A field robot's electronics box and battery need a cover against sun, rain and branches. Both ends must stay open, for the battery to slide out and for switches to be reached. Heights are from the top of the tray they stand on, and positions from its centre. M4 threads face outward at 133.5 mm to each side, at 70 and 110 mm fore and aft, 18 mm up on the left and 12 mm on the right. On each side a cooling rail of the tray, 108 mm long and 20 mm high, wants open air. A stop button with a 30 mm head stands at the centre, its head above 106 mm. A start button, 18 mm across, ends at 95.3 mm, 40 mm to the left, and mustn't be pressed by accident. It has a 26 mm collar and stands on a flat boss of the box's lid, 38 mm across and 90 mm up. Build 20 a year.

Open ends and screws at both sides suggest a plain U, bent from one sheet with two bends. In 1.5 mm 5052 it is light and doesn't rust. It is 238 mm long and 270 mm wide, so its sides lie on the threaded faces.

The top's outer face comes 97 mm up. The start button then ends 1.7 mm below it, in a 24 mm hole: a finger reaches it, a flat hand doesn't as long as the top stays flat. But under a leaning hand the bare sheet would sag: even with both bends held rigid, about 110 N bows it by 1.7 mm there, and the hand would meet the button. So a plastic ring is glued under this hole, 28 mm inside, 38 mm outside and 5 mm high. The ring lands on the lid's boss after 0.5 mm, which keeps the button 1.2 mm down. The stop button's head passes through a 33 mm hole and stands clear above.

A window 112 mm long and 66 mm high, open at the lower edge, leaves each rail free to the air. Three curved slots lie ahead of it. The eight screw holes follow the threads, higher on the left, so the hood fits only one way round.

Edges that a hand meets are broken by 0.3 mm. White powder coating keeps the sun's heat down. The ring is glued on afterwards, to spare it the oven.

The model, in build123d:

```python
"""Hood. Its top is z = 0; it is open at both ends."""

import math
from build123d import *

CLEAR = {3: 3.4, 4: 4.5, 5: 5.5, 6: 6.6, 8: 9}  # ISO 273 clearance holes
EDGE_BREAK = 0.3  # brushed onto the blanks that are too large to tumble
DECK_Z = 280
DECK_T = 3
POST_L = 10
TRAY_T = 2
TRAY_Z = DECK_Z - DECK_T + POST_L + TRAY_T
CORNER = (90, 127)
HOOD_L, HOOD_W, HOOD_Z, HOOD_H, HOOD_T, HOOD_R = 238, 270, 386, 94, 1.5, 3
WINDOW_L, WINDOW_H = 112, 66
VENT_Z, VENT_W, VENT_R, VENTS = 329, 3, 24, [(73, 30), (89, 60), (105, 78)]  # crown and angle of each arc
BLOCK_H = 30
BLOCK_SCREW_X = 20
HOOD_KEY = 3  # the hood's screws stand this much high on the left and low on the right, so that it fits one way only
START_Y = 40
STOP_HOLE = 33
START_HOLE = 24
START_RING_IN, START_RING_OUT, START_RING_H = 28, 38, 5  # it lands on the lid's boss before a leaning hand meets the start button


def circles(points, d, z):
    with BuildSketch(Plane.XY.offset(z)) as sketch:
        with Locations(*points):
            Circle(d / 2)
    return sketch.sketch


def drill(points, d, z0, z1):
    extrude(circles(points, d, z0), z1 - z0, mode=Mode.SUBTRACT)


def folded(plane, inside, t, r):
    """The section of a sheet of thickness t whose inner face runs through these corners, turning left, bent at radius r."""
    with BuildSketch(plane) as sketch:
        with BuildLine():
            FilletPolyline(*inside, radius=r)
            offset(amount=t, side=Side.RIGHT)
        make_face()
    return sketch.sketch


def break_edges(t, holes_from=math.inf):
    """Breaks both edges of every cut in a sheet of thickness t; round holes only from the given diameter up."""
    cuts = [face for face in faces() if 2 * face.area < t * sum(edge.length for edge in face.edges())]
    skin = {edge for face in faces() if face not in cuts for edge in face.edges()}
    chamfer([edge for face in cuts for edge in face.edges() if edge in skin and (not edge.is_closed or 2 * edge.radius > holes_from - 0.01)], EDGE_BREAK)


brushed = True

y = HOOD_W / 2 - HOOD_T
with BuildPart() as hood:
    extrude(folded(Plane.YZ, [(y, -HOOD_H), (y, -HOOD_T), (-y, -HOOD_T), (-y, -HOOD_H)], HOOD_T, HOOD_R), HOOD_L / 2, both=True)
    fillet(edges().filter_by(Axis.Y).group_by(Axis.Z)[0], 2)
    with BuildSketch(Plane.XZ):
        with Locations((0, -HOOD_H)):
            RectangleRounded(WINDOW_L, 2 * WINDOW_H, 3)
        for crown, angle in VENTS:
            with BuildLine(mode=Mode.PRIVATE) as middle:
                CenterArc((crown - VENT_R, VENT_Z - HOOD_Z), VENT_R, -angle / 2, angle)
            SlotArc(middle.line.edge(), VENT_W)
    extrude(amount=HOOD_W, both=True, mode=Mode.SUBTRACT)
    with Locations(*[Plane((x + u * BLOCK_SCREW_X, s * y, TRAY_Z + BLOCK_H / 2 + s * HOOD_KEY - HOOD_Z), z_dir=(0, s, 0)) for x in (-CORNER[0], CORNER[0]) for u in (-1, 1) for s in (-1, 1)]):
        Hole(CLEAR[4] / 2, HOOD_T)
    drill([(0, 0)], STOP_HOLE, -HOOD_T, 0)
    drill([(0, START_Y)], START_HOLE, -HOOD_T, 0)
    if brushed:
        break_edges(HOOD_T, START_HOLE)
    with BuildSketch(Plane.XY.offset(-HOOD_T)):  # the plastic ring, glued on after coating and drawn in one with the sheet
        with Locations((0, START_Y)):
            Circle(START_RING_OUT / 2)
            Circle(START_RING_IN / 2, mode=Mode.SUBTRACT)
    extrude(amount=-START_RING_H)

result = hood.part
```
